One shaft carries everything that turns in this servo motor: 16 N m peak, 5,000 rpm at most, 640 N across its tip and 490 N along it. Positions are in mm from the mounting face, positive to the rear.

- −55 to −5: customer's coupling, 22 h6, key 6 × 6 × 42, M6 draw screw
- −2.5 to 4.5: oil seal for 25 mm
- 7 to 22: bearing 6205, with a 1.2 mm circlip in front
- 27 to 67: rotor core and its end rings, 30 mm bore; the core has a tab 4.8 mm wide
- 77 to 93: brake hub, 22 mm bore, key 6 × 6 × 14, 14 N m
- 121.5 to 133.5: bearing 6203
- from 135: encoder hub, 8 mm bore, held by an M3 screw whose washer seats at 142.4

The rotor runs with a 0.75 mm air gap. 10,000 a year.

Parts go on from both ends, so the diameters step down each way from a 33 mm collar at 22 to 27 mm. The collar stops the front bearing on one side and the rotor's end ring on the other.

I turn it from C45 bar, mill the keyways and have the oil seal's track hardened. The seats are then ground between centres in one holding, because the air gap and the encoder both depend on their running true. Core and brake hub get press fits of 0.04 and 0.03 mm, the bearings 0.01 mm. Relief grooves 0.3 mm deep let the wheel finish the bearing seats and the core's seat up to their shoulders. Without one on the core's seat, the wheel's corner would leave a few tenths of a millimetre unground at the collar, which would keep the end ring's square-edged bore off it. This groove runs from 27 to 28 mm. It is 1 mm wide where the bearings' are 2 mm, because the end ring is only 2 mm thick and needs the other half of its bore on the seat.

The tip load bends the 22 mm end with 640 × 50 = 32 N m at its root, or 31 MPa, which is low for C45.

The oil seal's lip runs on the 25 mm diameter at up to 6.5 m/s. That calls for about 55 HRC, and C45 as it comes from the bar is far softer, so the lip would wear a groove and leak. So the shaft is induction-hardened to 55 HRC from −3 to 4 mm before it is ground. That covers the lip, which runs at 2.5 mm, and leaves 1.7 mm for the hardness to fade before the circlip's groove, whose sharp corners could crack in the quench.

The core's keyway runs out at the rear, so the tab can slide in. The shaft ends at 141.9 mm, 0.5 mm short of the washer, so the M3 screw clamps the encoder hub and not the shaft.

The model, in CadQuery:

```python
"""Shaft. It is induction-hardened to 55 HRC from z = -3 to 4, under the oil seal's lip, before it is ground."""

import math
import cadquery as cq

LEAD_IN = 0.5
PITCH = {2: 0.4, 3: 0.5, 4: 0.7, 6: 1}
DRILL_POINT = 140
SHAFT_D, SHAFT_OUT, SHOULDER_Z, END_THREAD, END_SINK = 22, 55, -5, 20, 11
KEY_W, KEY_L, KEY_SEAT, KEY_END = 6, 42, 3.5, 3
COLLAR_D, CORE_SEAT_D, CORE_FIT, STEP_D, NECK_D, TAIL_D = 33, 30, 0.04, 26, 21.5, 8
K5, HUB_FIT, TAIL_PLAY, RELIEF_W, RELIEF_H, TAIL_THREAD, TAIL_SINK = 0.01, 0.03, 0.01, 2, 0.3, 9, 3.8
CORE_RELIEF_W = 1  # leaves the end ring half of its bore on the seat
FRONT_BEARING = (25, 52, 15)
FRONT_BEARING_Z = 7
REAR_BEARING = (17, 40, 12)
REAR_BEARING_Z = 121.5
FRONT_CLIP = (23.9, 1.2, 3, 4.4)  # DIN 471: groove, thickness, width, lug
SHEET = 0.5
SHEETS = 72
STACK_Z = 29
BALANCE_T = 2
TAB_WAY_W, TAB_WAY_SEAT, TAB_WAY_L, TAB_PLAY = 5, 1.8, 44, 0.2  # a tab on each sheet runs in a keyway of the shaft
BRAKE_HUB_Z = 77
BRAKE_HUB_L = 16
BRAKE_HUB_ID = 22
HUB_KEY_L = 14
CODE_HUB_Z = 135
CODE_HUB_L = 9.4
CODE_SINK_H = 2
CLAMP_GAP = 0.5
STACK_L = SHEET * SHEETS
KEEPER_Z = FRONT_BEARING_Z + FRONT_BEARING[2]
CORE_END_Z = STACK_Z + STACK_L + BALANCE_T + 3 * LEAD_IN
WAVE_Z = REAR_BEARING_Z + REAR_BEARING[2]
HUB_WASHER_Z = CODE_HUB_Z + CODE_HUB_L - CODE_SINK_H
SHAFT_END_Z = HUB_WASHER_Z - CLAMP_GAP
KEY_Z = KEY_END + KEY_L / 2 - SHAFT_OUT
HUB_KEY_Z = BRAKE_HUB_Z + BRAKE_HUB_L / 2
TAB_WAY_Z = STACK_Z - BALANCE_T + TAB_PLAY / 2 + TAB_WAY_L / 2


def slope(length, degrees):
    return length * math.tan(math.radians(degrees))


def turned(*corners):
    """A profile revolved about Z, from corners (radius, z)."""
    return cq.Workplane("XZ").polyline(corners).close().revolve(360, (0, 0), (0, 1))


def tap_drill(size, thread):
    """Diameter and full depth of the drill under a blind thread."""
    return size - PITCH[size], thread + 2.5 * PITCH[size]


def tapped_hole(size, thread, sink):
    """A blind tapped hole with a 60 degree countersink, that goes down from z = 0."""
    d, depth = tap_drill(size, thread)
    return turned((0, 0), (sink / 2, 0), (size / 2, -slope((sink - size) / 2, 60)), (size / 2, -thread), (d / 2, -thread),
                  (d / 2, -depth), (0, -depth - slope(d / 2, 90 - DRILL_POINT / 2)))


def shaft_outline():
    """(radius, z) from the output end to the encoder end, without the grooves. Each seat has a lead-in."""
    front, core, hub, rear = FRONT_BEARING[0] + K5, CORE_SEAT_D + CORE_FIT, BRAKE_HUB_ID + HUB_FIT, REAR_BEARING[0] + K5
    hub_end = BRAKE_HUB_Z + BRAKE_HUB_L
    steps = [(SHAFT_D - 2, -SHAFT_OUT), (SHAFT_D, 1 - SHAFT_OUT), (SHAFT_D, SHOULDER_Z), (front - 1, SHOULDER_Z), (front, SHOULDER_Z + 1),
             (front, KEEPER_Z), (COLLAR_D, KEEPER_Z), (COLLAR_D, STACK_Z - BALANCE_T), (core, STACK_Z - BALANCE_T), (core, CORE_END_Z - 1),
             (core - 1, CORE_END_Z), (STEP_D, CORE_END_Z), (STEP_D, BRAKE_HUB_Z), (hub, BRAKE_HUB_Z), (hub, hub_end), (NECK_D, hub_end + 1),
             (NECK_D, REAR_BEARING_Z), (rear, REAR_BEARING_Z), (rear, WAVE_Z), (rear - 1, CODE_HUB_Z),
             (TAIL_D - TAIL_PLAY, CODE_HUB_Z), (TAIL_D - TAIL_PLAY, SHAFT_END_Z - LEAD_IN), (TAIL_D - 1, SHAFT_END_Z)]
    return [(d / 2, z) for d, z in steps]


def shaft_grooves():
    """(root diameter, z from, z to): the circlip's groove, and reliefs at the shoulders of the bearing seats and the core's seat."""
    return [(FRONT_CLIP[0], FRONT_BEARING_Z - FRONT_CLIP[1] - 0.1, FRONT_BEARING_Z),
            (FRONT_BEARING[0] - 2 * RELIEF_H, KEEPER_Z - RELIEF_W, KEEPER_Z),
            (CORE_SEAT_D - 2 * RELIEF_H, STACK_Z - BALANCE_T, STACK_Z - BALANCE_T + CORE_RELIEF_W),
            (REAR_BEARING[0] - 2 * RELIEF_H, REAR_BEARING_Z, REAR_BEARING_Z + RELIEF_W)]


def shaft_keyways():
    """name: (diameter of the seat, depth, width, length, z of the middle). That of the core runs out at the rear."""
    return {"output keyway 6 N9": (SHAFT_D, KEY_SEAT, KEY_W, KEY_L, KEY_Z),
            "keyway of the core": (CORE_SEAT_D, TAB_WAY_SEAT, TAB_WAY_W, TAB_WAY_L, TAB_WAY_Z),
            "keyway of the brake hub 6 N9": (BRAKE_HUB_ID, KEY_SEAT, KEY_W, HUB_KEY_L, HUB_KEY_Z)}


shaft = turned((0, -SHAFT_OUT), *shaft_outline(), (0, SHAFT_END_Z))
for root, start, end in shaft_grooves():
    shaft = shaft.cut(turned((root / 2, start), (COLLAR_D, start), (COLLAR_D, end), (root / 2, end)))
for d, seat, width, length, middle in shaft_keyways().values():
    shaft = shaft.cut(cq.Workplane("XZ", origin=(0, d / 2 - seat, middle)).slot2D(length, width, 90).extrude(-width))
shaft = shaft.cut(tapped_hole(6, END_THREAD, END_SINK).rotate((0, 0, 0), (1, 0, 0), 180).translate((0, 0, -SHAFT_OUT)))
shaft = shaft.cut(tapped_hole(3, TAIL_THREAD, TAIL_SINK).translate((0, 0, SHAFT_END_Z)))

result = shaft
```
